A single-acting cylinder, 50 bore, lifts the forks of our truck by 120 mm. You are designing its rod. Heights are from the piston's upper face with the forks down.

- The piston is 40 high and can be tapped from above.
- The cylinder head fills 120 to 162. Its guide ring and wiper will be chosen for your diameter, and go on over the rod's upper end.
- At 174.8 the rod bears on a spherical washer, 17 bore and 30 outside. With its seat this stacks to 9.1, under a 25 thick plate with a 17.5 hole. The plate is what gets lifted.
- Plate and rod must be able to tilt against each other, yet stay together when the forks are pulled up by hand.

Pressure is 160 bar at most, so the push is 31.4 kN. The exposed surface meets dust from the floor and must not rust or score. One a truck, 300 a year.

Strength is easy here: a 32 rod carries 31.4 kN at 39 MPa. The diameter comes from the top, where the rod must offer the spherical washer a shoulder. After its lead-in taper, 29 mm is left round the 17 bore, and that bears 72 MPa.

C45 turns well and takes induction hardening. The sliding length is then ground and hard-chromed against rust and scores. The taper, 4 long, lets wiper and guide ring slide on unharmed.

The lower end is an M16 stud, 16 long, with a relief groove so that the shoulder seats flat on the piston. The push goes through that shoulder, not the thread.

Above the washer a 16 spigot passes through the plate. It is 34.6 long, 0.5 more than the washers and the plate. A large washer on an M8 screw in its end thus keeps the plate on without clamping it, and it can still tilt.

CAD program (CadQuery, mm):

```python
"""Piston rod, upright along z. The piston's upper face, from which the brief counts heights, is at z = 72."""

import math
import cadquery as cq


def tan(a):
    return math.tan(math.radians(a))


PITCH = {3: 0.5, 4: 0.7, 5: 0.8, 6: 1, 8: 1.25, 10: 1.5, 12: 1.75, 14: 1.5, 16: 2}  # coarse threads, but M14 is fine
BASE_Z, BASE_T = 50, 20
FLOOR = BASE_Z + BASE_T
GUIDE_T = 25
GUIDE_Z = (135, 310)
GUIDE_TOP = GUIDE_Z[1] + GUIDE_T
PLAY = 0.5
BALL_H = 9.1
SPIGOT_D = 16
RAM_PLATE = (64, 128, 25)
RAM_SPIGOT = BALL_H + RAM_PLATE[2] + PLAY
RAM_D = 32
PISTON_Z = 32
PISTON_H = 40
RAM_STUD = 16
RAM_FOOT, RAM_TOP = PISTON_Z + PISTON_H, GUIDE_TOP - FLOOR - 2 * BALL_H


def tap_drill(d, pitch=None):
    return round(d - (pitch or PITCH[d]) + 0.01, 1)


def tapped(d, top, depth, deep=None):
    """A blind thread, with its drilled hole three pitches deeper or to the depth given."""
    core, deep = tap_drill(d), deep or depth + 3 * PITCH[d]
    return turned([(0, top), (d / 2, top), (d / 2, top - depth), (core / 2, top - depth),
                   (core / 2, top - deep), (0, top - deep - core / 2 / tan(59))])


def turned(profile):
    """The solid that a profile of (radius, z) gives about z."""
    return cq.Workplane("XZ").polyline(profile).close().revolve(360, (0, 0, 0), (0, 1, 0))


RAM_RELIEF = (3, 13)  # width, inner diameter


def ram_profile():
    r, tip, end = RAM_D / 2, RAM_FOOT - RAM_STUD, RAM_TOP + RAM_SPIGOT
    width, inner = RAM_RELIEF
    return [(0, tip), (6.5, tip), (8, tip + 1.5),
            (8, RAM_FOOT - width), (inner / 2, RAM_FOOT - width), (inner / 2, RAM_FOOT),
            (r, RAM_FOOT), (r, RAM_TOP - 4), (r - 1.5, RAM_TOP),
            (SPIGOT_D / 2, RAM_TOP), (SPIGOT_D / 2, end - 1), (SPIGOT_D / 2 - 1, end), (0, end)]


ram = turned(ram_profile()).cut(tapped(8, RAM_TOP + RAM_SPIGOT, 17))

result = ram
```
